This is the left half of the cover round a humanoid's elbow; it moves with the forearm. We need 120 a year. The datum is the middle of the elbow axis, which runs along y (left); x is forward, z up, forearm hanging.

The metal elbow bracket lies between y = 27 and 34, with a 44 mm disc on the axis and an M3 thread in its outer face at x = -27, z = -24. The upper arm ends in a 59 mm barrel on the axis, up to y = 26. Inside that plane, keep clear of the barrel and of everything behind it above z = -18, as the elbow bends through 130 degrees. Outside it, the arm's wall reaches y = 37 and leaves an opening for yours: 30.5 mm in radius round the axis and, with the arm straight, a straight rear edge from x = -24, z = 19 down to x = -52, z = -18. The bracket's ring, 51 mm across and centred on x = -22, fills z = -41 to -32, with a 46 mm drive under it. Below, a round forearm 57 mm across, centred on x = -22, starts at z = -62 and twists. The right half meets yours at y = 0, and its screw arrives at x = -48, z = -26. A 45 mm trim disc, 1.5 thick, is glued on outside, on the axis. Stay inside y = 46. It's painted, and only hands load it.

It's a hollow cheek that blends from a disc at the elbow into a round sleeve at the forearm, so I print it in PA12 powder and paint it.

The cheek is 59 mm across, like the barrel, and starts at y = 26.8, which leaves 0.8 mm to the turning arm. The opening in the arm's wall clears its edge by 1 mm. Its rim is 2 mm thick and clears the bracket's 44 mm disc. The outer plate, up to y = 41, is 3.2 mm thick, because the trim disc sits in a recess 1 mm deep and 2.2 mm must remain under it.

A 10 mm post reaches in to the bracket's face at y = 34 for an M3 screw, sunk in a well. At the joint with the other half, a post has a 2.3 mm hole, 8.5 mm deep, in which a 2.9 mm tapping screw cuts its own thread. The sleeve ends at z = -61, 58 mm across, 1 mm above the forearm.

The model, in CadQuery:

```python
"""Elbow fork left half."""

import math
import cadquery as cq

CLEAR = 3.4  # M3, ISO 273
TAPPING_PILOT = 2.3
WALL = 2
POST_D, WELL_D, WELL_FLOOR = 10, 6.4, 2.5  # screw posts in the shells
DISC = 6  # thickness of the frame on the output

ELBOW_Y = 28
ELBOW_D = 59
ELBOW_HALF = 41
ELBOW_CAP_D = 45
ELBOW_ROWS = [(-61, -51, 7, -29, 29, 2), (-52, -52, 10, -35, 35, 2.8), (-41, -54, 16, -40, 40, 4), (-25, -56, 32, -41, 41, 6), (0, -58, 48, -41, 41, 8), (32, -58, 50, -41, 41, 8)]
ELBOW_SCREWS, ELBOW_TIES = [(-27, -24)], [(-48, -26)]


def across(y):
    """A workplane at y, drawn in x, z; a negative extrusion runs along +y."""
    return cq.Workplane("XZ", origin=(0, y, 0))


def rounds(points, d, start, end):
    """Cylinders along y through the points (x, z)."""
    return across(start).pushPoints(points).circle(d / 2).extrude(start - end)


def belt(circles, start, end):
    """A prism along y, bounded by a belt laid anticlockwise round circles (x, z, radius)."""
    spans = []
    for (u0, v0, r0), (u1, v1, r1) in zip(circles, circles[1:] + circles[:1]):
        normal = math.atan2(v1 - v0, u1 - u0) - math.acos((r0 - r1) / math.hypot(u1 - u0, v1 - v0))
        spans.append(((u0 + r0 * math.cos(normal), v0 + r0 * math.sin(normal)), (u1 + r1 * math.cos(normal), v1 + r1 * math.sin(normal))))
    sketch = across(start).moveTo(*spans[0][0]).lineTo(*spans[0][1])
    for begin, finish in spans[1:]:
        sketch = sketch.tangentArcPoint(begin, relative=False).lineTo(*finish)
    return sketch.tangentArcPoint(spans[0][0], relative=False).close().extrude(start - end)


def even(rows, count):
    """Rows at even steps, on curves that pass through the given ones and never overshoot them."""
    steps = [math.hypot(b[0] - a[0], max(abs(v - u) for u, v in zip(a[1:5], b[1:5]))) for a, b in zip(rows, rows[1:])]
    rates = [[(v - u) / h for u, v in zip(a, b)] for a, b, h in zip(rows, rows[1:], steps)]
    slopes = [rates[0], *([2 * p * q / (p + q) if p * q > 0 else 0 for p, q in zip(a, b)] for a, b in zip(rates, rates[1:])), rates[-1]]
    out = []
    for i in range(count):
        s, k = i * sum(steps) / (count - 1), 0
        while k < len(steps) - 1 and s > steps[k]:
            s, k = s - steps[k], k + 1
        t, h = s / steps[k], steps[k]
        out.append([(1 + 2 * t) * (1 - t) ** 2 * a + t * (1 - t) ** 2 * h * p + t * t * (3 - 2 * t) * b + t * t * (t - 1) * h * q for a, b, p, q in zip(rows[k], rows[k + 1], slopes[k], slopes[k + 1])])
    return out


def cross_section(z, back, front, right, left, fullness):
    """A rounded section at height z: fullness 2 is an ellipse, 6 nearly square."""
    points = []
    for k in range(28):
        t = math.pi * (1 + (2 * k + 1) / 28)
        c, s = math.cos(t), math.sin(t)
        r = (abs(c) ** fullness + abs(s) ** fullness) ** (-1 / fullness)
        points.append(cq.Vector((back + front + (front - back) * r * c) / 2, (right + left + (left - right) * r * s) / 2, z))
    return cq.Wire.assembleEdges([cq.Edge.makeSpline(points, periodic=True, parameters=list(range(29)))])


def skin(rows, wall=0, count=18):
    """A smooth solid lofted through rows. With wall: the room inside it, which runs out of the bottom and top."""
    laid = even(rows, count)
    if wall:
        fine = even(rows, 1500)
        laid = []
        for row in (fine[round(k * (len(fine) - 1) / (count - 1))] for k in range(count)):
            near = [(r, math.sqrt(wall ** 2 - (r[0] - row[0]) ** 2)) for r in fine if abs(r[0] - row[0]) < wall]
            laid.append([row[0], *(max(r[i] + w for r, w in near) if i % 2 else min(r[i] - w for r, w in near) for i in range(1, 5)), row[5]])
        for end, inner in ((laid[0], laid[1]), (laid[-1], laid[-2])):
            share = 0.2 / abs(end[0] - inner[0])
            end[:5] = [a + (a - b) * share for a, b in zip(end[:5], inner)]
    return cq.Workplane(obj=cq.Solid.makeLoft([cross_section(*row) for row in laid]))


def elbow_cheek(start, end, more=0):
    return belt([(0, 0, ELBOW_D / 2 + more), (-42, -26, 12 + more), (-46, -75, 10 + more), (-6, -75, 10 + more)], start, end)


foot = ELBOW_Y + DISC

room = (
    skin(ELBOW_ROWS, WALL)
    .intersect(elbow_cheek(3.2 - ELBOW_HALF, ELBOW_HALF - 3.2, -WALL))
    .cut(rounds(ELBOW_SCREWS, POST_D, foot, foot + 10))
    .cut(rounds(ELBOW_TIES, POST_D - 1, -60, ELBOW_Y - 2))
)

# the gap between the cheeks, in which the elbow turns
gap_start, gap_end = 3.4 - ELBOW_HALF, ELBOW_Y - 1.2
gap = (
    across(gap_start)
    .polyline([(-80, -19), (-20, -19), (0, -30), (60, -36), (60, 60), (-80, 60)])
    .close()
    .extrude(gap_start - gap_end)
)

result = (
    skin(ELBOW_ROWS)
    .intersect(elbow_cheek(0, 60))
    .cut(room)
    .cut(gap)
    .cut(rounds([(0, 0)], ELBOW_D + 2, gap_start, gap_end))
    # screw wells in the posts
    .cut(rounds(ELBOW_SCREWS, CLEAR, foot, foot + WELL_FLOOR))
    .cut(rounds(ELBOW_SCREWS, WELL_D, foot + WELL_FLOOR, foot + WELL_FLOOR + 150))
    # seat of the cap
    .cut(rounds([(0, 0)], ELBOW_CAP_D + 0.4, ELBOW_HALF - 1, ELBOW_HALF + 4))
    # the screws that draw the halves together bite here
    .cut(rounds(ELBOW_TIES, TAPPING_PILOT, 0, 8.5))
)
```
